Background: the cabinet under a laser welding table needs a closed bottom that also carries its equipment.

Datum: the cabinet's middle, and its front face.
- It lies on a welded tube frame. The opening between the tubes is 1,420 mm wide and reaches from 251.75 to 1,235 mm back. Another tube crosses under it at 740 mm.
- Posts 63.5 mm square rise at 318 mm each side, 220 and 1,266.7 mm back, and at 741.7 mm each side, 1,266.7 mm back.
- An industrial PC of 7 kg is fixed by four M4 screws, 220 x 300 mm apart, centred 540 mm left and 700 mm back. Nobody can reach under it with a spanner.
- A shelf with a 45 kg laser is welded on top, across the middle tube.

Quantity: 150 a year.

A flat sheet is enough here, since the frame carries its edges and the middle tube passes under both laser and PC. I use 1.9 mm DC01, laser cut, welded in and powder coated with the frame. It weighs about 22 kg.

The sheet laps 20 mm onto the tubes all round, which gives 1,460 x 1,023 mm and a ledge for the welds. The lap would run into the posts, so the edge is notched there. Each notch follows a square of 75.5 mm round its post and so leaves 6 mm of room on every side. That takes up the frame's welding errors.

The notches alone would leave the bottom open. The posts stand flush with the tubes' inner faces, so the notches reach 6 mm past the tubes: a slot of 6 x 75.5 mm at each of the four inner posts, and a gap of 6 mm at each rear corner. I have all six taped from below and filled from above with polyurethane sealant, which closes the bottom. This is done after coating, as the sealant wouldn't stand the oven.

Four 5.4 mm holes take self-clinching M4 nuts for the PC. They are pressed in from below before the sheet goes into the frame, so the PC is later screwed down from above alone.

CAD program (CadQuery, mm):

```python
"""Floor."""

import cadquery as cq

SHEET = 1.52
SHEET_2 = 1.9
TUBE = 63.5
CLINCH_HOLE = 5.4  # self-clinching nut M4
HALF_W = 775
DEPTH = 1300
SIDE_X = HALF_W - SHEET - TUBE / 2
INNER_X = SIDE_X - TUBE / 2
FRAME_BACK = DEPTH - SHEET
CROSS_Y = (220, 740, FRAME_BACK - TUBE / 2)
INNER_POST_X = 318
FLOOR_LAP = 20
PC_AT = (-540, 700)
PC_HOLES = (220, 300)
SIDES = (-1, 1)

front, back = CROSS_Y[0] + TUBE / 2, CROSS_Y[2] - TUBE / 2
posts = [
    (s * x, y)
    for s in SIDES
    for x, y in ((INNER_POST_X, CROSS_Y[0]), (INNER_POST_X, CROSS_Y[2]), (SIDE_X, CROSS_Y[2]))
]

# what this opens beside the tubes is taped and sealed after coating
notches = (
    cq.Workplane("XY")
    .pushPoints(posts)
    .rect(TUBE + 12, TUBE + 12)
    .extrude(SHEET_2)
    .edges("|Z")
    .fillet(6)
)

floor = (
    cq.Workplane("XY", origin=(0, front - FLOOR_LAP, 0))
    .box(2 * (INNER_X + FLOOR_LAP), back - front + 2 * FLOOR_LAP, SHEET_2, centered=(True, False, False))
    .cut(notches)
    .faces(">Z")
    .workplane(origin=(*PC_AT, SHEET_2))
    .rarray(*PC_HOLES, 2, 2)
    .hole(CLINCH_HOLE)
)

result = floor
```
